An arm's tube has to be joined at each end to the port of a robot joint, and this is the piece between them, 1,000 a year, in a dusty and wet workplace. Taking the port's outer face as zero, the port is 119 across with a recess 114 wide and 5 deep, twelve M5 threads in its floor on a 101 circle (15°, 45° and so on), and a locating screw M2.5 through its lip at 0° and -2.5. The tube is 88 across, turned to 87 at its end, which stands at +12, and has eight M5 threads on a 74 circle; wires with their plugs pass through the middle and need 40 mm, and the joint's peak of 207 N m can come as bending.

It is a round step from 119 to 88, so I turn it from 6061 bar and drill it. At this number no casting die is needed.

A web 8 thick, with a 60 mm bore for the wires, takes the tube's end. Eight M5 screws go through it from the port's side, before the collar is mounted. The tube also sits 13 deep in an 87.2 seat, which leaves 0.1 all round for adhesive.

Eight more M5 hold the collar to the port. In bending the worst of them gets 4 x 207 / (8 x 0.101) = 1.0 kN, well within an M5. Their heads are sunk until 8 mm is left under them. These 9 mm bores break out through the sloping outside, so a screw can be brought in from the side and driven along the tube.

The spigot is 113.9 across and bears on the recess's floor. The shoulder stays 0.2 off the port's lip, as otherwise the collar would rest there and not under its screws.

Water and fine dust can come through that 0.2 gap and the spigot's play of 0.05 a side, or past the screws, and bare metal faces alone wouldn't stop them there. So I have the collar sealed to the port as it is mounted. The spigot's whole end face, from 86 to 113.9 across, gets a thin film of neutral-cure silicone flange sealant, and the eight screws are tightened while it is wet. An acid-curing silicone would corrode the wires and boards in the joint. Some of the port's threads break through into the joint, so the screws also get medium thread locker, which seals their threads. Whoever takes the collar off has to clean both faces and renew the film. At the tube's end the adhesive seals.

CAD program (build123d, mm):

```python
"""Collar."""

import math
from dataclasses import dataclass
from build123d import *

WIDE_SLIP = 0.1
BOND = 0.1
EDGE, DRAFT = 0.4, 1.5  # lead-in; degrees
PITCH = {2: 0.4, 2.5: 0.45, 3: 0.5, 4: 0.7, 5: 0.8, 6: 1, 8: 1, 12: 1, 30: 1}
CLEAR = {2.5: 2.9, 3: 3.4, 4: 4.5, 5: 5.5, 6: 6.6, 8: 9}
DRILL_POINT = 140
GAP = 8
RECESS = 5
RING_WALL = 1
LOCATOR = 2.5
LIP_T = 1.5
SEAL_W = 5
HUB_CORD = 1
WINDING_GAP = 1.25
PRELOAD_H = 1.5
CLIP_ROOM = 0.6
TRACK_STEP = 0.1
CAM_WEB = 1
PIN_HEIGHT = 4
PIN_STROKE = 3
PIN_GAP = 0.6
LUG_WALL = 2
PIN_HEAD = (1.5, 1)
STAR_T = 1.5
BRAKE_PLATE_T = 0.5
LINING_T = 0.5
BRAKE_SPRING_H = 1.5
HUB_SEAT = (7, 10.5)
MAGNET_BOSS = (2.5, 3.5)
SPACER_H = 20


@dataclass(frozen=True)
class Module:
    """The sizes of one joint module. Pairs along the axis run from the output toward the cap."""

    name: str
    barrel: float
    neck: float
    wall: float
    rim: float  # the output end
    port: float  # the side port's face
    slant_z: float  # where the slanted rim crosses the axis
    top: float  # of the cap
    cap_wall: float
    crest: float  # of the crease between neck and barrel
    blend: float
    spigot: float
    coupling: tuple  # screw, length, circle, angles
    keyhole: float
    cells: tuple  # radii of the port's centre, inner and outer pockets, and their depth
    posts: tuple  # circle, length, angles
    plate: tuple  # centre plate, its screw circle, its hub
    board: float
    gear: float
    gear_screws: tuple  # screw, length, circle, count
    spline: tuple  # across, wide
    spline_screws: tuple  # length, circle, angles
    hub_t: float  # of the output flange
    race: tuple  # circle, roller, width
    cup: tuple  # across, brim
    front_t: float
    web_t: float
    bearing: tuple  # number, bore, outside, width, inner ring
    bore_clip: tuple  # behind the front bearing: groove, thick
    preload: tuple  # of the wave washer: thick, waves, newtons as fitted
    seal: float
    inner_seal: float  # wide
    spline_seal: tuple  # bore, cord
    stator: tuple  # across, bore, core, end turns
    rotor_bore: float
    carrier: tuple  # underside, top, screw, screw circle
    star: tuple  # across its tips, across its ring, radius at an arm's root
    pin: tuple  # across, long
    solenoid: tuple  # long, wide, high, between its screws
    plunger: tuple  # across, long
    spring: tuple  # of the slip brake: thickness of its three plies, free height, newtons as fitted
    clip: tuple  # groove, thick
    tube: float
    tube_bearing: tuple  # as bearing
    magnet: tuple  # across, radius of its sensor
    bundle: float  # the bus wires, as the grommet grips them
    spacer_circle: float
    motor_leads: tuple  # plug, wire, amperes
    lead_hole: float
    ratio: int
    rating: tuple  # rated N m, peak N m, degrees a second

    out = property(lambda s: GAP - s.rim)  # from the origin to the next port's face
    face = property(lambda s: -s.out - RECESS)
    spline_z = property(lambda s: s.face + s.hub_t)
    race_z = property(lambda s: s.spline_z + s.spline[1])
    brim_z = property(lambda s: s.race_z + 1 + s.race[2])
    front_z = property(lambda s: s.brim_z + s.cup[1])
    shoulder = property(lambda s: s.front_z + s.front_t)
    front_bearing = property(lambda s: s.front_z + SEAL_W + CLIP_ROOM + s.clip[1])
    bearing_back = property(lambda s: s.front_bearing + s.bearing[3])
    rear_bearing = property(lambda s: s.deck - LIP_T - PRELOAD_H - s.bearing[3])
    motor_z = property(lambda s: s.rear_bearing - WINDING_GAP - s.stator[3] - s.stator[2] / 2)
    core = property(lambda s: (s.motor_z - s.stator[2] / 2, s.motor_z + s.stator[2] / 2))
    cam = property(lambda s: (s.spline_z + 1, s.race_z, s.race_z + 7))  # wave generator: face, back, end of its hub
    deck = property(lambda s: s.carrier[1])
    star_z = property(lambda s: s.deck + PIN_HEIGHT - STAR_T / 2)
    spring_z = property(lambda s: s.star_z - LINING_T - BRAKE_PLATE_T - BRAKE_SPRING_H)
    clip_z = property(lambda s: s.star_z + STAR_T + LINING_T + BRAKE_PLATE_T)
    pin_tail = property(lambda s: s.star[0] / 2 + PIN_GAP + s.pin[1])  # its radius, with the brake off
    pin_stop = property(lambda s: s.pin_tail - PIN_HEAD[1] - PIN_STROKE)  # radius of the face that its head drops on
    lug = property(lambda s: (s.star[0] + 2, 2 * s.pin_stop, s.deck + PIN_HEIGHT + s.pin[0] / 2 + LUG_WALL))  # inside, outside, top
    shaft_span = property(lambda s: (s.cam[0] + s.inner_seal + CAM_WEB, s.deck + HUB_SEAT[1]))
    board_z = property(lambda s: s.deck + SPACER_H)
    tube_span = property(lambda s: (s.face + 1, s.board_z + 1.5))
    room = property(lambda s: s.barrel - 2 * s.wall)
    pilot = property(lambda s: s.stator[0] - 2)
    journal = property(lambda s: s.bearing[1])
    seat = property(lambda s: s.journal + 0.01)  # k5
    track = property(lambda s: s.journal - TRACK_STEP)  # of the lip seal, within h11; the bearing passes over it freely
    shaft_bore = property(lambda s: s.tube + (4 if s is LARGE else 1))
    stub = property(lambda s: s.bearing[1] - 1)  # in the wave generator
    flats = property(lambda s: s.stub - 0.8)  # on both ends of the shaft
    solenoid_feet = property(lambda s: [(s.solenoid[0] / 2 + 0.5, side * s.solenoid[3] / 2) for side in (-1, 1)])  # from its front
    board_hole = property(lambda s: s.tube + 2 * MAGNET_BOSS[0] + 2)
    tie_post = property(lambda s: s.pilot / 2 - 2.5)  # its radius, at the bus notch
    lead_circle = property(lambda s: s.pilot - s.lead_hole - 2)
    o_ring = property(lambda s: s.gear_screws[2] - 12)
    hub_seal = property(lambda s: (s.plate[2] - 2 * HUB_CORD, HUB_CORD))
    port_net = property(lambda s: "+48V" if s is LARGE else "+48V_IN")  # a wrist's board has a fuse behind its port
    sleeve = property(lambda s: s.spigot + BOND + 2 * RING_WALL)  # of the sliding ring
    port_plane = property(lambda s: Plane((s.port, 0, 0), x_dir=(0, 0, 1), z_dir=(1, 0, 0)))


LARGE = Module(
    "Large", barrel=122, neck=119, wall=4, rim=-64, port=68.5, slant_z=48, top=82, cap_wall=3, crest=-33, blend=4,
    spigot=114, coupling=(5, 16, 101, tuple(range(15, 360, 30))), keyhole=10, cells=(15, 39, 53, 24),
    posts=(100, 34, (45, 140, -140, -45)), plate=(36, 27, 20), board=104,
    gear=110, gear_screws=(4, 35, 102, 12), spline=(85, 10), spline_screws=(20, 77, tuple(22.5 * k for k in range(16))), hub_t=9,
    race=(87, 7, 20), cup=(62, 3), front_t=5, web_t=8, bearing=(6005, 25, 47, 12, 32), seal=40, inner_seal=5, spline_seal=(66, 1.5),
    stator=(85, 53, 25, 7), rotor_bore=30, carrier=(33, 41, 4, 100), star=(42, 32, 4), pin=(6, 12), spring=(1.05, 3.2, 165),
    bore_clip=(49.5, 1.75), preload=(0.45, 5, 138), solenoid=(20, 16, 13, 23), plunger=(5, 16),
    clip=(23.9, 1.2), tube=15, tube_bearing=(6702, 15, 21, 4, 17), magnet=(28, 15), bundle=5.4,
    spacer_circle=72, motor_leads=("VH 3", "AWG18", 9), lead_hole=8, ratio=121, rating=(133, 207, 150))
COLLAR_H, COLLAR_TOP, COLLAR_SEAT, COLLAR_WEB, COLLAR_BORE, COLLAR_GRIP = 25, 93, 12, 8, 60, 8
COLLAR_RELIEF = 0.2  # of its shoulder over the port's lip, so that it bears under its screws
COLLAR_ANGLES = tuple(a + side for a in range(0, 360, 90) for side in (-15, 15))
UPPER_TUBE = dict(d=88, seat=87, wall=4, rib=11, circle=74, screw=5, angles=tuple(range(0, 360, 45)))  # ribs


def polar(radius, angle):
    return radius * math.cos(math.radians(angle)), radius * math.sin(math.radians(angle))


def circle_of(diameter, angles):
    return [polar(diameter / 2, a) for a in angles]


def lean(height, degrees=DRAFT):
    return height * math.tan(math.radians(degrees))


def radial(radius, angle, z):
    """The plane that touches a cylinder about Z, looking outward."""
    return Plane((*polar(radius, angle), z), x_dir=(0, 0, 1), z_dir=(*polar(1, angle), 0))


def steps(start, *lands):
    """(diameter, z) corners of a stepped surface; each land is (diameter, where it ends)."""
    ends = [start, *(z for _, z in lands)]
    return [(d, z) for (d, _), span in zip(lands, zip(ends, ends[1:])) for z in span]


def contour(outside, inside=None, edge=EDGE):
    """The closed half section (radius, z) of a round piece, with a lead-in at every square outer corner."""
    inside = inside or [(0, outside[0][1]), (0, outside[-1][1])]
    corners, points = [Vector(d / 2, z) for d, z in [*outside, *inside[::-1]]], []
    for before, here, after in zip([corners[-1], *corners], corners, [*corners[1:], corners[0]]):
        come, go = here - before, after - here
        size = min(edge, 0.3 * come.length, 0.3 * go.length)
        if size and here.X and come.normalized().cross(go.normalized()).Z > 0.95:
            points += [here - come.normalized() * size, here + go.normalized() * size]
        else:
            points.append(here)
    return [(p.X, p.Y) for p in points]


def outline(points, plane=Plane.XY, radius=0):
    """A sketch of a polygon, its corners rounded."""
    turning = sum(a[0] * b[1] - a[1] * b[0] for a, b in zip(points, [*points[1:], points[0]]))
    with BuildSketch(plane) as sketch:
        Polygon(*(points if turning > 0 else points[::-1]), align=None)
        if radius:
            fillet(sketch.vertices(), radius)
    return sketch.sketch


def spin(section, mode=Mode.ADD):
    """Revolves a half section about Z into the piece being built."""
    revolve(outline(section, Plane.XZ), Axis.Z, mode=mode)


@dataclass
class Holes:
    """Like holes. Each mouth is a plane that looks out of the metal; a tapped hole's d is its thread."""

    name: str
    mouths: list
    d: float
    depth: float
    through: bool = False
    tapped: bool = False
    reamed: bool = False
    counterbore: tuple = None  # across, deep
    countersink: float = 0

    core = property(lambda h: round(h.d - PITCH[h.d], 2) if h.tapped else h.d - 0.2 * h.reamed)
    drilled = property(lambda h: h.depth + (0 if h.through else 1.6 * PITCH[h.d] if h.tapped else 0.6 * h.reamed))

    def section(self):
        wall = [(self.d / 2, 0), (self.d / 2, -self.depth)]
        if self.counterbore:
            across, deep = self.counterbore
            wall[:1] = [(across / 2, 0), (across / 2, -deep), (self.d / 2, -deep)]
        if self.countersink:
            wall[:1] = [(self.countersink / 2, 0), (self.d / 2, (self.d - self.countersink) / 2)]
        if self.drilled > self.depth:
            wall += [(self.core / 2, -self.depth), (self.core / 2, -self.drilled)]
        point = 0 if self.through else lean(self.core / 2, 90 - DRILL_POINT / 2)
        return [(0, 0), *wall, (0, -self.drilled - point)]

    def seats(self):
        """Where the screws' heads bear."""
        return [mouth.offset(-self.counterbore[1] if self.counterbore else 0).location for mouth in self.mouths]


def mouths(z, spots, way=1):
    return [Plane((x, y, z), x_dir=(1, 0, 0), z_dir=(0, 0, way)) for x, y in spots]


def drill(*patterns):
    """Cuts holes into the piece being built."""
    for holes in patterns:
        bit = revolve(outline(holes.section(), Plane.XZ), Axis.Z, mode=Mode.PRIVATE)
        add([mouth.location * bit for mouth in holes.mouths], mode=Mode.SUBTRACT, clean=False)


def round_piece(section, *patterns):
    with BuildPart() as piece:
        spin(section)
        drill(*patterns)
    return piece.part


def locator_hole(s, face):
    return Holes("locating screw", [radial(s.spigot / 2, 0, face + RECESS / 2)], LOCATOR, 5.5, tapped=True)


def collar_section():
    """The spigot's end face is bedded on the port's floor in neutral-cure silicone flange sealant."""
    d = LARGE.neck
    return contour([*steps(-RECESS, (LARGE.spigot - WIDE_SLIP, COLLAR_RELIEF), (d, 4)), (d - 3, 8), (COLLAR_TOP + 2, COLLAR_H - 4), (COLLAR_TOP, COLLAR_H)],
                   steps(-RECESS, (UPPER_TUBE["circle"] + 12, COLLAR_SEAT - COLLAR_WEB), (COLLAR_BORE, COLLAR_SEAT),
                         (UPPER_TUBE["seat"] + 2 * BOND, COLLAR_H)))


def collar_holes():
    deep = COLLAR_H + RECESS
    return (Holes("port screws", mouths(COLLAR_H, circle_of(LARGE.coupling[2], COLLAR_ANGLES)), CLEAR[5], deep, through=True,
                  counterbore=(9, deep - COLLAR_GRIP)),
            Holes("tube screws", mouths(COLLAR_SEAT - COLLAR_WEB, rib_spots(UPPER_TUBE), -1), CLEAR[5], COLLAR_WEB, through=True),
            locator_hole(LARGE, -RECESS))


def rib_spots(tube):
    return circle_of(tube["circle"], tube["angles"])


def point(frame, *local):
    return [round(v, 3) for v in (frame * Pos(*local)).position]


result = round_piece(collar_section(), *collar_holes())
```
